Padding for the right knee bracket of a walking exoskeleton. The wearer can't feel the leg, so pressure marks would go unnoticed.

- It lines a rigid shell, 4 mm thick and 100 high, at the front of the shin, and goes on round the leg inside a strap 25 wide.
- Strap's inner face, as corners (forward, outward, radius) in mm: (−54, 54, 40), (60, 54, 44), (60, −13, 25), (−6, −68, 25), (−54, −50, 32). The shell lies inside it. This is the strap at its tightest, level with the shell's middle; for thicker legs it lets out by 150.
- Two screw heads lie flush in the shell's inner face, 18 above and below its middle; they must not be felt.
- Standing up presses 400 N on the shin.
- It must open at the calf to let the leg in.
- Sweat and frequent wiping. Quantity: 100 a year.

Skin without feeling needs an even, soft layer over everything hard. I take closed-cell EVA foam 10 mm thick, which soaks up no sweat and can be wiped, cut as one flat blank and bent round the leg as it is glued into the shell. The foam has no holes, so its full thickness lies over both screw heads. The 400 N spread over about 60 × 100 mm of shin, which is 67 kPa on average. Soft upholstery foam would be pressed flat by that, and the heads felt. The grade must therefore need at least 100 kPa to be squeezed to half: 5 mm then stays over the heads even where the bone presses half as hard again.

At the shin the blank is 114 tall: 60 above the shell's middle and 54 below. It therefore stands past both edges of the 100 mm shell, by 10 and 4, and the shin never meets a rim. Toward the sides it drops to 68, still well over the strap's 25, and it narrows to about 41 at its ends. The changes in height are blended with large radii.

With the strap let out by 150, as the model shows it, the ends stop 20 mm apart at the calf. There the pad opens once the strap is undone, and once trimmed to the wearer it doesn't bunch when the strap is drawn tight.

A pad cut for the strap at its tightest is too short for thicker legs: with the strap let out by 150, the gap grows to 170 mm, and bare webbing lies on skin that can't feel it. Each end is therefore about 75 longer than that. Over this length it is 41 tall and centred on the strap, so that 8 of foam stand past both edges; narrowed in proportion to the sides, which reach higher than they hang, it would reach only 2 below the strap's lower edge. At the fitting both ends are trimmed to leave 20 between them, which takes about 75 off each for the thinnest leg.

The model, in FreeCAD:

```python
"""Right knee pad."""

import math
import FreeCAD as App
import Part
from FreeCAD import Vector

SHIN_T = 4
KNEE_PAD_T = 10
KNEE_PAD_FRONT = (-54, 60)
KNEE_PAD_SIDE = (-24, 44)
KNEE_PAD_END = (-20.5, 20.5)  # centred on the strap
KNEE_LET_OUT = 77  # the loop's rear corners lie so far back when the strap is let out by 150
KNEE_LOOP = [(-54, 54, 40), (60, 54, 44), (60, -13, 25), (-6, -68, 25), (-54, -50, 32)]  # the strap's inner face; it lets out by 150


def outline(corners):
    """A face through corners (x, y, radius)."""
    edges, ends = [], []
    for before, here, after in zip([corners[-1], *corners], corners, [*corners[1:], corners[0]]):
        p = Vector(*here[:2])
        a, b = (Vector(*before[:2]) - p).normalize(), (Vector(*after[:2]) - p).normalize()
        r, half = here[2], a.getAngle(b) / 2
        ends.append((p + a * (r / math.tan(half)), p + (a + b).normalize() * (r / math.sin(half) - r), p + b * (r / math.tan(half))))
    for (start, middle, end), following in zip(ends, [*ends[1:], ends[0]]):
        edges.append(Part.Arc(start, middle, end).toShape())
        edges.append(Part.LineSegment(end, following[0]).toShape())
    return Part.Face(Part.Wire(edges))


def grown(corners, by):
    """The corners (x, y, radius) of a convex outline, moved out."""
    out = []
    for before, here, after in zip([corners[-1], *corners], corners, [*corners[1:], corners[0]]):
        p = Vector(*here[:2])
        a, b = (Vector(*before[:2]) - p).normalize(), (Vector(*after[:2]) - p).normalize()
        q = p - (a + b).normalize() * (by / math.sin(a.getAngle(b) / 2))
        out.append((q.x, q.y, here[2] + by))
    return out


def neutral(radius, t):
    return 0.38 if radius <= t else 0.43 if radius <= 3 * t else 0.5


def allowance(angle, radius, t):
    return math.radians(angle) * (radius + neutral(radius, t) * t)


def bent(bend, t, share=1):
    """How the flat is moved, a share of the way through a bend."""
    x, angle, radius = bend
    a = allowance(angle, radius, t)
    turn = App.Placement(Vector(x - a / 2, 0, -radius), App.Rotation(Vector(0, 1, 0), share * angle))
    return turn * App.Placement(Vector(a / 2 - share * a - x, 0, radius), App.Rotation())


def folded(flat, t, bends, place):
    """The blank after bending."""
    up = Vector(0, 0, t)
    plate, solids, start = flat.extrude(up), [], -1
    for bend in bends:
        x, angle, radius = bend
        a = allowance(angle, radius, t)

        # the flat stretch before the bend
        near = plate.common(Part.makeBox(x - a / 2 - start, 1000, 3 * t, Vector(start, -500, -t))).Solids[0]
        solids.append(near.transformed(place.toMatrix()))

        # the bend, lofted where the width changes
        shares = [k / 16 for k in range(17)]
        cuts = []
        for s in shares:
            across = x + a * (s - 0.5)
            line = Part.makeLine(Vector(across, -500, 0), Vector(across, 500, 0))
            p = sorted((v.Point for v in flat.common(line).Vertexes), key=lambda v: v.y)
            cuts.append(Part.makePolygon([p[0], p[-1], p[-1] + up, p[0] + up, p[0]]))
        if max(c.Length for c in cuts) - min(c.Length for c in cuts) < 1e-4:
            curve = Part.Face(cuts[0]).revolve(Vector(x - a / 2, 0, -radius), Vector(0, 1, 0), angle)
        else:
            curve = Part.makeLoft([c.transformed(bent(bend, t, s).toMatrix()) for c, s in zip(cuts, shares)], True, False)
        solids.append(curve.transformed(place.toMatrix()))

        place = place * bent(bend, t)
        start = x + a / 2
    rest = plate.common(Part.makeBox(1000, 1000, 3 * t, Vector(start, -500, -t))).Solids[0]
    last = rest.transformed(place.toMatrix())
    return last.fuse(solids, 1e-4).removeSplitter()


def course(points, t):
    """Length, bends (middle, angle, inner radius) and place of a strip whose middle runs through (x, z, inner radius), with its width along Y."""
    ps, x, bends = [Vector(p[0], 0, p[1]) for p in points], 0, []
    ways = [(b - a).normalize() for a, b in zip(ps, ps[1:])]
    for k in range(1, len(ps) - 1):
        angle, r = math.degrees(ways[k - 1].getAngle(ways[k])), points[k][2]
        tangent, a = (r + t / 2) * math.tan(math.radians(angle) / 2), allowance(angle, r, t)
        x += (ps[k] - ps[k - 1]).Length - tangent
        bends.append((x + a / 2, angle, r))
        x += a - tangent
    normal = ways[0].cross(Vector(0, 1, 0))
    at = App.Placement(ps[0] - normal * (t / 2), App.Rotation(ways[0], Vector(0, 1, 0), normal, "ZXY"))
    return x + (ps[-1] - ps[-2]).Length, bends, at


def knee_pad_blank():
    """It lines the shell: tall over the shin, low at the sides and open at the calf. It is drawn round the thickest leg, and its ends are trimmed at the fitting. The left one is turned over."""
    widest = [(x - KNEE_LET_OUT * (k in (0, 4)), z, r) for k, (x, z, r) in enumerate(KNEE_LOOP)]
    loop = grown(widest, -SHIN_T - KNEE_PAD_T / 2)
    first, last = Vector(*loop[0][:2]), Vector(*loop[4][:2])
    calf = (first - last).normalize()
    ends = [first - calf * (loop[0][2] + 11), last + calf * (loop[4][2] + 2)]
    length, bends, at = course([ends[0], *((x, z, r - KNEE_PAD_T / 2) for x, z, r in loop), ends[1]], KNEE_PAD_T)
    shin = (bends[1][0] + bends[2][0]) / 2 + 8
    edges = [[(0, end, 3), (shin - 145, end, 40), (shin - 110, side, 60), (shin - 78, side, 45), (shin - 42, front, 30), (shin + 55, front, 30), (shin + 100, side, 45), (shin + 150, end, 40), (length, end, 3)]
             for end, side, front in zip(KNEE_PAD_END, KNEE_PAD_SIDE, KNEE_PAD_FRONT)]
    return outline(edges[0] + edges[1][::-1]), KNEE_PAD_T, bends, at


flat, t, bends, at = knee_pad_blank()

result = folded(flat, t, bends, at)
Part.show(result)
```
